This is the last link of a welding robot: it bends in a fork and carries the drive that twists the tool.

From the crossing of bend axis (y, left positive) and twist axis (z, up positive), in mm:
- The fork's inner faces are at y = ±64. Its ends are round about the bend axis, 58 in radius, and a pad on the right one reaches 61.
- Right: the bend drive's 56 output face sits at y = −53.5, with six M5 screws on a 30 circle that come from outside.
- Left: a 52 × 7 bearing ring at y = 55 to 62.
- Below: the twist drive, 132 across, seats at z = −115 with an 84 pilot and twelve M4 on a 121 circle. Its gear, 63 across, turns in the same 84 bore, which goes 20 up from that seat.
- An upright shaft at y = 45 runs in 19 bearings between z = −95 and −25. Mitre gears meet above it on the bend axis. At its foot a 31 pinion meshes with the twist drive's gear and needs a 33 room of the same height. An M4 grub screw from the left, at z = −64, holds the sleeve between the bearings.
- A 35 tube on the twist axis opens upward.
- Load: 6 kg, 400 out; 74 N m peak. 200 a year.

Two ears on a ring join all these seats. It hangs at the end of the arm, so it is aluminium A356, sand cast and then milled where things fit.

The ears' outer faces are at ±62 mm, 2 mm clear of the fork. The right ear is 20 mm thick. Behind its 8.5 mm deep pilot, 11.5 mm remain for the M5 threads, more than twice their diameter.

The left ear holds the upright shaft, so it is 32 mm thick. That leaves 5.5 and 7.5 mm of metal beside the 19 mm bore. Its pocket for the mitre gears stops 3.5 mm short of the inner face, so they stay covered.

Between the ears is a plain square gap, into which the tube opens. It has 1.2° of draft and draws straight out, without a core. The ring is 132 mm across, like the drive below it. That is 4 mm more than the fork is wide inside, so the ring keeps 68 mm or more from the bend axis, 7 mm clear of the fork's pad.

CAD program (build123d, mm):

```python
"""Wrist body."""

from collections import namedtuple
from functools import cache
from build123d import *

X, Y, Z = Vector(1, 0, 0), Vector(0, 1, 0), Vector(0, 0, 1)
UP = (Align.CENTER, Align.CENTER, Align.MIN)
CUT = Mode.SUBTRACT
DRAFT = 1.2
STOCK = 3
LEAD_IN = 0.5
RING_PRESS = 0.02
RING_PLAY = 0.02  # where a ring can't be pressed but through its balls, it slides in on retaining compound
PITCH = {3: 0.5, 4: 0.7, 5: 0.8, 6: 1, 8: 1.25, 10: 1.5, 12: 1.75, 14: 2, 16: 2, 20: 1.5, 25: 1.5, 32: 1.5}  # M20 to M32 are gland threads
Reducer = namedtuple("Reducer", "od body start flange length pcd count screw face face_pcd face_angles face_screw bore")
J5_UNIT = Reducer(92, 72, 10.5, (20.5, 28.5), 28.5, 82, 8, 4, 56, 30, range(0, 360, 60), 5, 0)
J6_UNIT = Reducer(132, 84, 10, (10, 35), 38, 121, 12, 4, 80, 63, range(45, 360, 90), 6, 36)  # its face is the tool flange, ISO 9409-1-63-4-M6
J5_PILOT_DEPTH = 8.5
FORK_R = 58
FORK_PAD = (3, 12, 10)  # height, width and length of the pad on the fork, which bears the other J5 zero dot
WRIST_R, WRIST_RING, EAR_R, EAR_Y, EAR_W, EAR_GAP = 66, (-115, -72), 47, 62, 48, (-42, 30)
BOSS_R, BOSS_Y = 36, 49  # the left ear is a plain post, with a round boss for its bearing on the outer side
J6_MODULE = 1
J6_PINION = 29
J6_WHEEL = 61
LAY_Y = J6_MODULE * (J6_PINION + J6_WHEEL) / 2
MITRE_BACK = 22
SPACER_T = 3
LAY_TOP = -MITRE_BACK - SPACER_T
WRIST_ROOM_TOP = -95


def facing(origin, out):
    """The plane through origin that looks along out; its x axis is the link's x, or y on a face that looks along x."""
    across = Y if abs(out.X) > 0.9 else X
    return Plane(origin, x_dir=across - out * across.dot(out), z_dir=out)


def side_plane(y):
    """Sketch plane for a side view: x forward, z up."""
    return Plane.XZ.offset(-y)


def bolt_circle(centre, out, pcd, angles):
    if isinstance(angles, int):
        angles = [(k + 0.5) * 360 / angles for k in range(angles)]
    return [facing(centre, out).from_local_coords(Vector(pcd / 2, 0).rotate(Axis.Z, a)) for a in angles]


Cut = namedtuple("Cut", "kind d depth out at fine island", defaults=[0, 0])


def pitch_of(cut):
    return cut.fine or PITCH[cut.d]


def zero_dot(out, at):
    """Stands in line with its fellow across a joint when that axis is at zero"""
    return Cut("blind", 2, 1.5, out, [at])


def cutter(cut):
    """Half section (radius, height) of what one feature takes away."""
    r, deep = cut.d / 2, -cut.depth
    if cut.kind == "face":
        return [(cut.island / 2, 0), (r, 0), (r, cut.depth), (cut.island / 2, cut.depth)]
    if cut.kind in ("bore", "ream"):
        return [(0, deep), (r, deep), (r, -LEAD_IN), (r + LEAD_IN, 0), (0, 0)]
    if cut.kind == "blind":
        return [(0, deep - 0.3 * cut.d), (r, deep), (r, 0), (0, 0)]
    if cut.kind == "tap":
        core, floor = r - pitch_of(cut) / 2, deep - 2.5 * pitch_of(cut)
        return [(0, floor - 0.36 * core), (core, floor), (core, deep), (r, deep), (r, 0), (0, 0)]
    return [(0, deep), (r, deep), (r, 0), (0, 0)]


def machine(cuts):
    """Takes a table of features out of the part that is being built."""
    tools = [(cut, turned(cutter(cut))) for cut in cuts.values()]
    add([facing(p, cut.out).location * tool for cut, tool in tools for p in cut.at], mode=CUT)


def turned(profile, plane=Plane.XY, blend=0):
    """A body of revolution about the plane's normal, from (radius, height) points."""
    with BuildPart() as body:
        with BuildSketch(Plane.XZ) as half:
            Polygon(*profile, align=None)
            if blend:
                fillet([v for v in half.vertices() if v.X > 0], blend)
        revolve(axis=Axis.Z)
    return plane.location * body.part


def rectangle(x0, x1, y0, y1):
    return [(x0, y0), (x1, y0), (x1, y1), (x0, y1)]


def outline(points, radius=0, inset=0):
    """A polygon with rounded corners, drawn in by inset."""
    turn = sum(a[0] * b[1] - a[1] * b[0] for a, b in zip(points, [*points[1:], points[0]]))
    with BuildSketch() as shape:
        Polygon(*(points if turn > 0 else points[::-1]), align=None)
        if inset:
            offset(amount=-inset, kind=Kind.INTERSECTION)
        if radius:
            fillet(shape.vertices(), radius)
    return shape.sketch


def rod(start, end, d, mode=Mode.ADD):
    """Adds or cuts a cylinder from one point to another."""
    way = Vector(end) - Vector(start)
    with Locations(Plane(start, z_dir=way)):
        Cylinder(d / 2, way.length, align=UP, mode=mode)


WRIST_FACE = Z * WRIST_RING[0]
LAY_AT = Vector(0, LAY_Y, WRIST_ROOM_TOP)
WRIST_CUTS = {
    "J5 pilot": Cut("bore", J5_UNIT.face, J5_PILOT_DEPTH, -Y, [Y * -EAR_Y]),
    "J5 screws": Cut("tap through", J5_UNIT.face_screw, EAR_Y - J5_PILOT_DEPTH + EAR_GAP[0], -Y, bolt_circle(Y * (J5_PILOT_DEPTH - EAR_Y), Y, J5_UNIT.face_pcd, J5_UNIT.face_angles)),
    "support bearing seat": Cut("bore", 52 - RING_PRESS, 7, Y, [Y * EAR_Y]),
    "trunnion relief": Cut("pocket", 47, 1, Y, [Y * (EAR_Y - 7)]),
    "mitre room": Cut("pocket", 35, 20.5, Y, [Vector(0, EAR_Y - 8, -5.5)]),  # closed toward the window
    "J5 zero dot": zero_dot(-Y, Vector(0, -EAR_Y, -FORK_R - FORK_PAD[0] - 3)),
    "J6 zero dot": zero_dot(-X, Vector(-WRIST_R, 0, WRIST_RING[0] + 4)),
    "J6 case seat": Cut("face", 140, 8, -Z, [WRIST_FACE]),
    "J6 case pilot": Cut("bore", J6_UNIT.body, WRIST_ROOM_TOP - WRIST_RING[0], -Z, [WRIST_FACE]),
    "pinion room": Cut("pocket", 33, WRIST_ROOM_TOP - WRIST_RING[0], -Z, [WRIST_FACE + Y * LAY_Y]),
    "tube seat": Cut("bore", 35, 26, -Z, [Z * WRIST_ROOM_TOP]),
    "lay shaft bearings": Cut("bore", 19 + RING_PLAY, LAY_TOP - WRIST_ROOM_TOP, -Z, [LAY_AT]),
    "lay shaft way": Cut("drill", 14.5, 8, -Z, [Vector(0, LAY_Y, LAY_TOP)]),
    "sleeve screw": Cut("tap through", 4, 8, Y, [Vector(0, EAR_Y, -64)]),
    "J6 case screws": Cut("tap", 4, 12, -Z, bolt_circle(WRIST_FACE, Z, J6_UNIT.pcd, J6_UNIT.count)),
}


@cache
def wrist_skin():
    low, top = WRIST_RING
    with BuildPart() as wrist:
        rod(Z * (low - STOCK - 2), Z * BOSS_R, 2 * WRIST_R)
        stem = [(EAR_W / 2, BOSS_R - 1), (EAR_W / 2, top), (WRIST_R + 10, top - 2), (WRIST_R + 10, low - 20)]
        with BuildSketch(side_plane(0)) as side_view:
            add(outline(stem + [(-x, z) for x, z in stem[::-1]]))
            fillet(side_view.vertices().group_by(Axis.Y)[-2], 4)
            fillet(side_view.vertices().group_by(Axis.Y)[-1], EAR_W / 2 - 0.5)
        extrude(amount=80, both=True, mode=Mode.INTERSECT)
        rod(Y * -70, Y * -30, 2 * EAR_R)
        add(turned([(0, BOSS_Y - 5), (EAR_W / 2 - 2, BOSS_Y - 5), (BOSS_R, BOSS_Y), (BOSS_R, 70), (0, 70)], facing((0, 0, 0), Y), blend=2))
        front = facing((0, 0, 0), X)
        extrude(front * outline([(-66.5, low - STOCK - 1), (66.5, low - STOCK - 1), (66.5, 60), (-66.5, 60)]), 70, both=True, taper=DRAFT, mode=Mode.INTERSECT)
        for side in (-1, 1):  # the opening between the ears
            extrude(front.offset(side * 70) * outline(rectangle(EAR_GAP[0] - 1.5, EAR_GAP[1] + 1.5, top - 3, 70), 2.5), -side * 70, taper=DRAFT, mode=CUT)
    return wrist.part


with BuildPart() as wrist:
    add(wrist_skin())
    with Locations(*[(0, side * (EAR_Y + 5), WRIST_RING[1] + 4) for side in (-1, 1)]):  # milled outer faces of the ears
        Box(2 * WRIST_R, 10, 2 * WRIST_R, align=UP, mode=CUT)
    machine(WRIST_CUTS)

result = wrist.part
```
